This tray holds two AAA cells, side by side and opposed, in the back of a toy's housing. Datum: x right, y up, z out of the back.

- Cells: up to 10.5 × 44.5 mm. A reversed one must not make contact.
- Housing: 29 mm wide inside, stops at y 7.55 and -44.65, seat at z 14, ledges at z 23.95. Each side wall has windows 6 mm high at y -7.3 and -29.7, from z 21 to 23.9.
- Contacts, 0.3 mm strip, 8 high: two at the top, 12.6 wide, with 2.4 mm tabs going forward through the floor to z 11.1; one at the bottom, 26.3 wide. Buttons 0.6 high; a 4.2 mm spring at each minus pole.
- Door screw: 2 mm, at y -47.3, with 4 mm of thread below z 20.8.
- Underneath, a gear reaches z 13.2 on the centre line. Two 0.9 mm leads and a 6.9 mm disc fuse, 3.1 thick, must be held clear of the gears. A wall of the housing, at z 10.55, stands between the fuse and the gears.
- 60,000 a year.

The tray is 28.4 mm wide and 51.9 long, which leaves 0.15 mm at each housing stop. ABS with 1.0 mm walls and a 1.1 mm floor is enough, since the housing backs it up. Its floor at z 14 clears the gear by 0.8 mm.

A 1.2 mm divider separates the cells, and two saddles carry each one. The contacts drop into 0.45 mm slots, square at the corners so that their barbs can bite. Ribs stand in front of each contact's edges. They stop the flat end of a reversed cell 0.55 mm short of the button, while a proper plus pole reaches between them.

Under the floor, forks with 0.8 mm gaps grip the leads. Two ribs keep the fuse from shifting sideways, the housing's wall keeps it up against the floor, and another fork holds its free leg.

Four latches stand in the housing's windows. At the bottom a boss with a 1.55 mm hole takes the door screw's thread. Everything draws in one direction, with no slides. Above the boss, only steel that draws out of the back can form the outside of the end wall, and the lean of the rest of that wall would catch it by 0.03 mm over 3 mm. So the patch there is 0.06 mm thicker at its foot, and leans the other way.

The model, in CadQuery:

```python
"""Battery bay."""

import math
import cadquery as cq

RIB = 1.0
DRAFT = 1.0
PIN_DRAFT = 0.6
COVE = 0.6
PACK_HALF = 16
LATCH_Y = (-7.3, -29.7)
WINDOW = (2.9, 6)
WINDOW_BACK = 23.9
SCREW_PILOT = 1.6
SCREW_BOSS = 4.4
CELL_D, CELL_LONG, CELL_Z = 10.3, 44.3, 20.4
BAY_HALF, BAY_TOP, BAY_FLOOR, BAY_RIM, BAY_WALL = 14.2, 7.4, 14, 23.8, 1.1
STRIP = 0.3
CONTACT_SLOT = 0.45
CONTACT_RIB = 2.4
TAB_WIDE = 2.4
TAB_HOLE = 1
BUTTON_HIGH = 0.6
SPRING_FITTED = 4.2
BAY_INNER_TOP = BAY_TOP - BAY_WALL
BAY_INNER_BOTTOM = BAY_INNER_TOP - 2 * STRIP - BUTTON_HIGH - CELL_LONG - SPRING_FITTED
BAY_BOTTOM, BAY_DECK = BAY_INNER_BOTTOM - BAY_WALL, BAY_FLOOR + BAY_WALL
DIVIDER = 1.2
CELL_ROOM = BAY_HALF - BAY_WALL - DIVIDER / 2
CELL_X = (DIVIDER + CELL_ROOM) / 2
CONTACT_RIB_HIGH, CONTACT_FOOT = 5, BAY_DECK + COVE  # the contacts stand on the floors of their slots, above the rounded corner
WIRE_X = (5.5, 8.7)
FORK_Y = (-6, -24)
FORK_HIGH = 1.6
FORK_GAP = 0.8
FUSE_D = 6.9
FUSE_PITCH = 5.05
FUSE_LEG_D = 0.5
FUSE_LEG = 8.5
FUSE_X, FUSE_TIP = (FUSE_PITCH + TAB_HOLE - FUSE_LEG_D) / 2 - CELL_X, BAY_INNER_TOP + 0.6  # one leg lies in the plus contact's tab
FUSE_Y = FUSE_TIP - FUSE_LEG
FUSE_PLAY, FUSE_RIB_LONG, FUSE_RIB_HIGH, FUSE_FORK_Y = 0.2, 4, 2.6, 4.2
DOOR_SCREW_Y, DOOR_SEAT = -47.3, 26.8  # the screw's head stands 1 proud of the door
DOOR_SCREW_LONG = 10
DOOR_SCREW_THREAD = 4
DOOR_SCREW_NECK = DOOR_SCREW_LONG - DOOR_SCREW_THREAD
DOOR_BOSS_TO, DOOR_BOSS_FROM = DOOR_SEAT - DOOR_SCREW_NECK, DOOR_SEAT - DOOR_SCREW_LONG - 0.4


def span(x0, x1, y0, y1, radius=0):
    sketch = cq.Sketch().polygon([(x0, y0), (x1, y0), (x1, y1), (x0, y1), (x0, y0)])
    return sketch.vertices().fillet(radius) if radius else sketch


def rectangle(at, size, radius=0):
    return span(at[0] - size[0] / 2, at[0] + size[0] / 2, at[1] - size[1] / 2, at[1] + size[1] / 2, radius)


def pad(sketch, z0, z1, taper=DRAFT):
    """The sketch drawn from z0 to z1, narrowing by its draft."""
    return cq.Workplane("XY", origin=(0, 0, z0)).placeSketch(sketch).extrude(z1 - z0, taper=taper)


def stud(at, d, tip, root, taper=PIN_DRAFT, lead=0):
    """A round post or core pin, d across at its tip and wider toward its root, which is above the tip. A negative lead flares the root."""
    r = d / 2
    wide = r + (root - tip) * math.tan(math.radians(taper))
    end = [(wide, root + lead), (wide - lead, root)] if lead < 0 else [(wide, root)]
    profile = [(0, tip), (r, tip), *end, (0, root)]
    return cq.Workplane("XZ", origin=(*at, 0)).polyline(profile).close().revolve(360, (0, 0, 0), (0, 1, 0))


def bay_room(x0, x1, y0, y1, floor, radius=COVE):
    """A pocket from the bay's rim down to floor, with its corners rounded by radius. Its sizes hold at the deck."""
    lean = (BAY_RIM - BAY_DECK) * math.tan(math.radians(PIN_DRAFT))
    room = pad(span(x0 - lean, x1 + lean, y0 - lean, y1 + lean), BAY_RIM, floor, PIN_DRAFT)
    return room.edges("not >Z").fillet(radius) if radius else room


inner, rib_top = BAY_HALF - BAY_WALL, BAY_DECK + CONTACT_RIB_HIGH
low, high = BAY_INNER_BOTTOM + CONTACT_SLOT + RIB, BAY_INNER_TOP - CONTACT_SLOT - RIB
ends = [high, *[y + way * RIB / 2 for y in LATCH_Y for way in (1, -1)], low]

part = pad(span(-BAY_HALF, BAY_HALF, BAY_BOTTOM, BAY_TOP, 1), BAY_RIM, BAY_FLOOR, PIN_DRAFT).faces("<Z").edges().fillet(0.8)
for x in (-CELL_X, CELL_X):
    x0, x1 = x - CELL_ROOM / 2, x + CELL_ROOM / 2
    # each cell's room beside the divider: three pockets, with two saddles between them
    for y1, y0 in zip(ends[::2], ends[1::2]):
        part = part.cut(bay_room(x0, x1, y0, y1, BAY_DECK))
    part = part.cut(bay_room(x0, x1, low, high, CELL_Z - 2))
    part = part.cut(cq.Workplane("XZ", origin=(x, high - 2, CELL_Z)).circle((CELL_D + 0.2) / 2).extrude(high - low - 4))
    # its ends, between the ribs that hold the contacts' edges and keep a reversed cell off the button; a plus pole of 0.8 still reaches it
    for y0, y1 in ((BAY_INNER_BOTTOM, low + 2), (high - 2, BAY_INNER_TOP)):
        part = part.cut(bay_room(x0 + CONTACT_RIB, x1 - CONTACT_RIB, y0, y1, BAY_DECK))
    part = part.cut(bay_room(x0, x1, BAY_INNER_BOTTOM, BAY_INNER_TOP, rib_top, 0))
    # the contacts' slots stay square, for their barbs
    part = part.cut(bay_room(x0, x1, BAY_INNER_TOP - CONTACT_SLOT, BAY_INNER_TOP, CONTACT_FOOT, 0))
part = part.cut(bay_room(-inner, inner, BAY_INNER_BOTTOM, BAY_INNER_BOTTOM + CONTACT_SLOT, CONTACT_FOOT, 0))
part = part.cut(bay_room(-inner, inner, BAY_INNER_BOTTOM, low + COVE + RIB, rib_top, 0))

# forks under the floor that grip the motor's leads, clear of the gears
near, far = WIRE_X
for y in FORK_Y:
    for x0, x1 in (
        (near - FORK_GAP / 2 - RIB, near - FORK_GAP / 2),
        (near + FORK_GAP / 2, far - FORK_GAP / 2),
        (far + FORK_GAP / 2, far + FORK_GAP / 2 + RIB),
    ):
        part = part.union(pad(span(x0, x1, y - RIB / 2, y + RIB / 2), BAY_FLOOR, BAY_FLOOR - FORK_HIGH))

# a pocket for the fuse, and a fork that holds its free leg where the lead is soldered on
for x, y, wide, long in (
    (FUSE_X, FUSE_Y, FUSE_D + FUSE_PLAY, FUSE_RIB_LONG),
    (FUSE_X + FUSE_PITCH / 2, FUSE_FORK_Y, FUSE_LEG_D, 2 * RIB),
):
    for way in (1, -1):
        part = part.union(pad(rectangle((x + way * (wide + RIB) / 2, y), (RIB, long)), BAY_FLOOR, BAY_FLOOR - FUSE_RIB_HIGH))
for x in (-CELL_X, CELL_X):
    part = part.cut(pad(rectangle((x, BAY_INNER_TOP - 0.5), (TAB_WIDE + 0.6, 1)), CONTACT_FOOT, BAY_FLOOR, taper=0))

# latches that stand in the housing's windows
for y in LATCH_Y:
    latch = pad(
        span(BAY_HALF - 0.5, PACK_HALF - 0.2, y - WINDOW[1] / 2 + 0.6, y + WINDOW[1] / 2 - 0.6),
        BAY_RIM,
        WINDOW_BACK - WINDOW[0] + 0.6,
    )
    part = part.union(latch).union(latch.mirror("YZ"))

# the boss for the door's screw
part = part.union(pad(span(-3.5, 3.5, DOOR_SCREW_Y - 2.8, BAY_BOTTOM + 0.5, 0.4), DOOR_BOSS_TO, DOOR_BOSS_TO - BAY_WALL))
part = part.union(pad(span(-BAY_WALL, BAY_WALL, DOOR_SCREW_Y, BAY_BOTTOM + 0.5), DOOR_BOSS_TO, DOOR_BOSS_FROM + 0.5))
part = part.union(stud((0, DOOR_SCREW_Y), SCREW_BOSS, DOOR_BOSS_FROM, DOOR_BOSS_TO))
part = part.cut(stud((0, DOOR_SCREW_Y), SCREW_PILOT - 0.05, DOOR_BOSS_FROM, DOOR_BOSS_TO, lead=-0.3))

# above the boss the end wall's outside leans the other way, for the steel that draws out of the back
foot = BAY_BOTTOM - (BAY_RIM - DOOR_BOSS_TO) * math.tan(math.radians(PIN_DRAFT))
part = part.union(
    cq.Workplane("YZ", origin=(-3.5, 0, 0))
    .polyline([(foot, DOOR_BOSS_TO), (BAY_BOTTOM + 0.5, DOOR_BOSS_TO), (BAY_BOTTOM + 0.5, BAY_RIM), (BAY_BOTTOM, BAY_RIM)])
    .close()
    .extrude(7)
)

result = part
```
